For launch, three solar panels lie folded on one another and are drawn onto four posts by ties. Where a tie passes a panel, something has to carry the clamping force through the honeycomb and locate the panel sideways.

Datum is the panel's middle plane. The panel is 22 mm thick and has an 18 mm hole. The panels stack at 50 mm pitch, so the joint planes lie 25 mm to each side. The post below ends in a 60° cone, 15 mm across at the joint plane and 3 mm high. The same joint repeats up the stack. The tie and its end fitting need an 8 mm passage. Solar cells leave a 24 mm lane centred on the hole, and either end of the piece may face them.

Loads are 3 kN from the tie and 0.5 kN sideways. The joint must part freely in vacuum after months shut. 12 a year.

A tube with a cup at one end and a cone at the other lets every layer of the stack use the same piece. The cone takes the 0.5 kN sideways. On a 30° flank that tries to lift the joint with only 0.29 kN, against 3 kN from the tie.

The flats beside the cone stand back by 0.3 mm, so only the flanks touch. They share about 72 mm² of projected area, or 42 MPa, which suits 6061-T6.

The body is 17.8 mm in diameter and leaves 0.1 mm of adhesive all round in the panel's hole. A 23 mm flange bears on one skin, gives the cup a 4 mm rim, and still passes the 24 mm lane between the cells.

It is turned from bar, the cone's end first and then the cup. Hard anodising keeps the flanks from sticking in vacuum.

CAD program (build123d, mm):

```python
"""Panel bush."""

import math
from functools import cache
from build123d import *

OFFSET = 25
WING_THICK = 22
TIE_HOLE = 8
CONE_D, CONE_HIGH, CONE_ANGLE, CONE_RELIEF = 15, 3, 30, 0.3  # cup and cone at every face of a hold-down; the flats stay apart
BUSH_D = 18
BUSH_FLANGE = 23


def sin(angle):
    return math.sin(math.radians(angle))


def cos(angle):
    return math.cos(math.radians(angle))


def outline(points, plane=Plane.XY):
    """A closed sketch; a third number rounds that corner."""
    with BuildSketch(plane) as sketch:
        Polygon(*[p[:2] for p in points], align=None)
        for x, y, radius in (p for p in points if len(p) > 2):
            fillet(sketch.vertices().sort_by_distance((x, y, 0))[0], radius)
    return sketch.sketch


def half_section(points):
    """The sketch of a turned piece from (radius, z); a third number chamfers that corner."""
    path = []
    for before, here, after in zip(points[-1:] + points[:-1], points, points[1:] + points[:1]):
        corner = Vector(here[:2])
        ends = [corner + (Vector(other[:2]) - corner).normalized() * here[2] for other in (before, after)] if len(here) > 2 else [corner]
        path += [(end.X, end.Y) for end in ends]
    return outline(path, Plane.XZ)


CONE_SLOPE = sin(CONE_ANGLE) / cos(CONE_ANGLE)
CONE_FOOT, CONE_TOP = CONE_D / 2 + CONE_RELIEF * CONE_SLOPE, CONE_D / 2 - CONE_HIGH * CONE_SLOPE
CUP_DEEP = (CONE_D - TIE_HOLE) / 2 / CONE_SLOPE


def cone_section(r, z):
    """The end of a hold-down's piece that faces up at z, from its rim inward."""
    return [(r, z - CONE_RELIEF), (CONE_FOOT, z - CONE_RELIEF), (CONE_TOP, z + CONE_HIGH), (TIE_HOLE / 2, z + CONE_HIGH)]


@cache
def make_panel_bush():
    """Folded, its cup faces down, toward the post."""
    seat, back, flange = BUSH_D / 2 - 0.1, -WING_THICK / 2, BUSH_FLANGE / 2
    with BuildPart() as bush:
        revolve(half_section([(TIE_HOLE / 2, CUP_DEEP - OFFSET), (CONE_D / 2, -OFFSET), (flange, -OFFSET, 0.5), (flange, back), (seat, back),
                              *cone_section(seat, OFFSET)]), Axis.Z)
    return bush.part


result = make_panel_bush()
```
